This wheel carries and drives the rubber track of a 630 g toy robot, and the same wheel serves as the idler. The datum is the track's middle plane. A cross axle, 6.8 mm over arms 1.9 mm thick, comes from the inner side and ends 1.5 mm short of that plane; the side frame's face is 15 mm inboard. The fitted track's inner face runs at 30.5 mm radius. It has 30 ridges to a full turn, each 1.2 mm high and 1.6 mm thick at the root. Two rows of guide teeth, 12 mm apart, reach in to 26.9 mm radius. Stall torque is 0.22 N m. Children push the wheel on by hand, and we need 80,000 a year.

The track needs a toothed ring that fits between its guide teeth, so the ring is 11 mm wide. It has 60 teeth, and each ridge drops into every second gap. At the tips a gap is about 2.2 mm wide for a 1.6 mm ridge, and the teeth are 2.1 mm high for a ridge of 1.2.

The wheel is ABS, moulded along its axle. A barrel 24 mm long and about 50 mm across carries the ring on a 1.6 mm web, and ten fins on each side brace it. Five coned spokes run in to the hub, with open windows through which the mould's core rises.

The hub ends 14.7 mm inboard, so it runs 0.3 mm clear of the frame. The cross-shaped hole takes the torque on the axle's arms. Four short crush ribs, 0.1 mm tight over 1.4 mm of length, keep the wheel on while a child can still push it home.

The part in build123d (millimetres):

```python
"""Wheel. z outward from the middle of the track."""

from functools import cache
from math import radians, tan
from build123d import *

UP = (Align.CENTER, Align.CENTER, Align.MIN)
GRID = 10
HALF = GRID / 2
DRAFT, FINE_DRAFT = 1, 0.6
MOUTH, MOUTH_DEEP, MOUTH_DRAFT = 8, 1, 3
CROSS_LAND = 2.2
GRIP = 0.1
SLIP = 0.1
CROSS_RIB_W, CROSS_RIB_L = 0.7, 1.4  # a gear or wheel slides along its axle with about 30 N
AXLE_D, AXLE_ARM = 6.8, 1.9
END_PLAY = 0.3
FRAME_Y = 50
TRACK_Y = 70
BARREL_D, BARREL_L, WHEEL_WALL = 49.5, 24, 1.6
WHEEL_TEETH, WHEEL_TIP_R, WHEEL_ROOT_R, WHEEL_RING_W = 60, 30.5, 28.4, 11
WHEEL_TOOTH_TOP, WHEEL_TOOTH_FOOT = 1, 2.2
SPOKES, SPOKE_HUB_W, SPOKE_RIM_W, SPOKE_R = 5, 8.6, 10.7, 19.5
FINS, FIN_T, FIN_R = 10, 1.2, 27.1
HUB_D, HUB_DISC_R, HUB_FACE = 10, 8.5, -1.5
HUB_GRIP = HUB_FACE - 2  # the middle of the ribs in the wheel's cross hole
GAP = 0.2
PANEL_CORNER = 2


def lean(height, angle=DRAFT):
    """What a drafted wall gives up over this height."""
    return height * tan(radians(angle))


def polygon(points, mode=Mode.ADD):
    """A face through the points, whichever way round they run."""
    turns = sum(a[0] * b[1] - b[0] * a[1] for a, b in zip(points, points[1:] + points[:1]))
    return Polygon(*(points if turns > 0 else points[::-1]), align=None, mode=mode)


def mirrored(points):
    return [(x, -y) for x, y in points[::-1]]


def post(d, foot, tip, draft=DRAFT):
    """A drafted post along z that is d across at its tip."""
    radii = (d / 2 + lean(abs(tip - foot), draft), d / 2)
    with BuildPart() as part:
        with Locations((0, 0, min(foot, tip))):
            Cone(*(radii if tip > foot else radii[::-1]), abs(tip - foot), align=UP)
    return part.part


def pin(d, start, end):
    with BuildPart() as part:
        with Locations((0, 0, min(start, end))):
            Cylinder(d / 2, abs(end - start), align=UP)
    return part.part


def slab(length, width, foot, tip, radius=0.0, draft=DRAFT):
    """A drafted block along z that is length x width at its foot."""
    with BuildPart() as part:
        with BuildSketch(Plane.XY.offset(foot)):
            RectangleRounded(length, width, radius) if radius else Rectangle(length, width)
        extrude(amount=tip - foot, taper=draft)
    return part.part


def drafted(points, foot, tip, draft=FINE_DRAFT, round_beyond=None):
    """An outline that narrows from its foot to its tip; with a negative draft it widens. Corners beyond this y, on either side, are rounded."""
    with BuildPart() as part:
        with BuildSketch(Plane.XY.offset(foot)) as outline:
            polygon(points)
            if round_beyond:
                fillet(outline.vertices().filter_by(lambda corner: abs(corner.Y) > round_beyond), PANEL_CORNER)
        extrude(amount=tip - foot, taper=draft)
    return part.part


def cross(more=0.0):
    """The section of the kit's axle, larger by this much."""
    with BuildSketch() as section:
        Rectangle(GRID, AXLE_ARM + more)
        Rectangle(AXLE_ARM + more, GRID)
        Circle((AXLE_D + more) / 2, mode=Mode.INTERSECT)
    return section.sketch


@cache
def cross_hole():
    """It opens out toward both ends; about z = 0 a crush rib grips the tip of each of the axle's arms."""
    with BuildPart() as hole:
        extrude(cross(SLIP), amount=CROSS_LAND)
        extrude(hole.faces().sort_by(Axis.Z)[-1], amount=GRID + 1, taper=-FINE_DRAFT)
        with BuildSketch():
            with PolarLocations(AXLE_D / 2, 4):
                Rectangle(1, CROSS_RIB_W)
            Circle((AXLE_D - GRIP) / 2, mode=Mode.SUBTRACT)
        extrude(amount=CROSS_RIB_L / 2, mode=Mode.SUBTRACT)
        mirror(about=Plane.XY)
    return hole.part


def wheel_cone(drop):
    """All that lies behind the cone of the spokes, or this far behind it."""
    top, reach = BARREL_L / 2, BARREL_D / 2 - WHEEL_WALL / 2
    shift = drop / 2
    with BuildPart() as cone:
        with BuildSketch(Plane.XZ):
            polygon([(0, -BARREL_L), (reach, -BARREL_L), (reach, top - drop), (SPOKE_R + shift, top - drop), (HUB_DISC_R + shift, HUB_FACE - drop), (0, HUB_FACE - drop)])
        revolve(axis=Axis.Z)
    return cone.part


def spoke_star():
    """The outline of hub and spokes, drafted toward the wheel's inner side."""
    tip, top = BARREL_D / 2 + 1, BARREL_L / 2
    spoke = [(HUB_DISC_R - 0.5, -SPOKE_HUB_W / 2), (tip, -SPOKE_RIM_W / 2), (tip, SPOKE_RIM_W / 2), (HUB_DISC_R - 0.5, SPOKE_HUB_W / 2)]
    outline = [(Rot(Z=360 * k / SPOKES) * Pos(at)).position for k in range(SPOKES) for at in spoke]
    return drafted([(at.X, at.Y) for at in outline], top + 0.5, HUB_FACE - WHEEL_WALL - 1, MOUTH_DRAFT)


top, barrel_r, rim_r = BARREL_L / 2, BARREL_D / 2, WHEEL_ROOT_R - WHEEL_WALL
flank = [(WHEEL_ROOT_R - 0.3, WHEEL_TOOTH_FOOT / 2), (WHEEL_TIP_R, WHEEL_TOOTH_TOP / 2)]
with BuildPart() as spokes:
    add(wheel_cone(0))
    add(wheel_cone(WHEEL_WALL), mode=Mode.SUBTRACT)
    add(spoke_star(), mode=Mode.INTERSECT)
with BuildPart() as fin:
    with BuildSketch(Plane.XZ):
        with BuildLine():
            Polyline((barrel_r - 0.5, top - 0.5), (barrel_r - 0.5, 0), (FIN_R, 0), (FIN_R, WHEEL_RING_W / 2))
            RadiusArc((FIN_R, WHEEL_RING_W / 2), (barrel_r - 0.5, top - 0.5), -BARREL_L / 3)
        make_face()
    extrude(amount=FIN_T, both=True)
    add(slab(2 * BARREL_D, FIN_T + lean(top), 0, top), mode=Mode.INTERSECT)
with BuildPart() as wheel:
    add(post(2 * WHEEL_ROOT_R, 0, WHEEL_RING_W / 2))
    with PolarLocations(0, WHEEL_TEETH, 180 / WHEEL_TEETH):
        add(drafted(flank + mirrored(flank), 0, WHEEL_RING_W / 2))
    add(post(2 * rim_r, WHEEL_RING_W, WHEEL_WALL / 2), mode=Mode.SUBTRACT)
    add(post(BARREL_D - 2 * lean(top) + 2 * GAP, 0, top))
    with PolarLocations(0, FINS):
        add(fin.part)
    mirror(about=Plane.XY)
    with Locations((0, 0, -top)):
        Cone(barrel_r - WHEEL_WALL + lean(BARREL_L, 0.5), barrel_r - WHEEL_WALL, BARREL_L, align=UP, mode=Mode.SUBTRACT)
    add(spokes.part)
    add(post(HUB_D, HUB_FACE - 0.5, FRAME_Y + HALF + END_PLAY - TRACK_Y))
    add(pin(MOUTH, HUB_FACE - MOUTH_DEEP, 0), mode=Mode.SUBTRACT)
    with Locations((0, 0, HUB_GRIP)):
        add(cross_hole(), mode=Mode.SUBTRACT)

result = wheel.part
```
